Half of the magnetic circuit of a split 1000/5 A, 50 Hz current transformer, this U-shaped part carries flux from one leg of the other half to the other. Its two end faces meet matching faces of 9 x 18 mm, centres 125 mm apart, in one plane. That plane is the datum. The mean gap there may be 0.01 mm at most.

The yoke must lie between 25 and 42 mm from the datum, inside a housing filled with epoxy. Beside each leg a 5.5 mm brass insert stands with its axis 8 mm outboard of the face's centre. Peak flux at rated current is about 0.17 mWb. Two screws press the halves together with 3800 N in all. We build 20,000 transformers a year, with one of these in each, for indoor use from -12 to +45 °C.

Flux has to turn two corners with little magnetising current. Stacked laminations would cross the grain or add joints there, so the core is wound from grain-oriented steel strip, bonded and cut. The grain then follows the U all the way.

The section is 9 x 18 mm throughout, to match the mating faces. With about 95% steel that is 154 mm², and 0.17 mWb gives 1.1 T, well short of saturation. Ferrite would already be saturated.

The yoke lies 31 to 40 mm from the joint plane, with room for resin on both sides. The bends have radii of 5 inside and 14 outside, an even 9 mm build that winding gives naturally. The legs' outer faces are 134 apart, which leaves 0.75 to each insert.

The end faces are ground and lapped after potting, both in one pass, since only that puts them in one plane closely enough for a 0.01 mm gap. If all 3800 N went through the steel, it would see 12 MPa.

CAD program (CadQuery, mm):

```python
"""Lower core, legs up. The end faces, which are the datum, lie at z = 48; z = 0 is the housing's underside and y = 0 its front."""

import cadquery as cq

LIMB = 25
CORNER = 41
SHORT_SPAN = 20
LONG_SPAN = 30
LOWER_COLLAR = 7
SPAN = LONG_SPAN + 2 * SHORT_SPAN
HALF_L = SPAN / 2 + CORNER
LOWER_H = CORNER + LOWER_COLLAR
CORE_BUILD, CORE_INSET = 9, 9
CORE_W, CORE_Y = 18, 16.5
CORE_R = 5
CORE_X = HALF_L - CORE_INSET
FROM_START = (True, True, False)
height = LOWER_H

outer_z = (LIMB - CORE_BUILD) / 2
inner_z = (LIMB + CORE_BUILD) / 2

window = (
    cq.Workplane("XY", origin=(0, CORE_Y, inner_z))
    .box(2 * (CORE_X - CORE_BUILD), CORE_W, height - inner_z, centered=FROM_START)
    .edges("|Y and <Z")
    .fillet(CORE_R)
)

result = (
    cq.Workplane("XY", origin=(0, CORE_Y, outer_z))
    .box(2 * CORE_X, CORE_W, height - outer_z, centered=FROM_START)
    .edges("|Y and <Z")
    .fillet(CORE_R + CORE_BUILD)
    .cut(window)
)
```
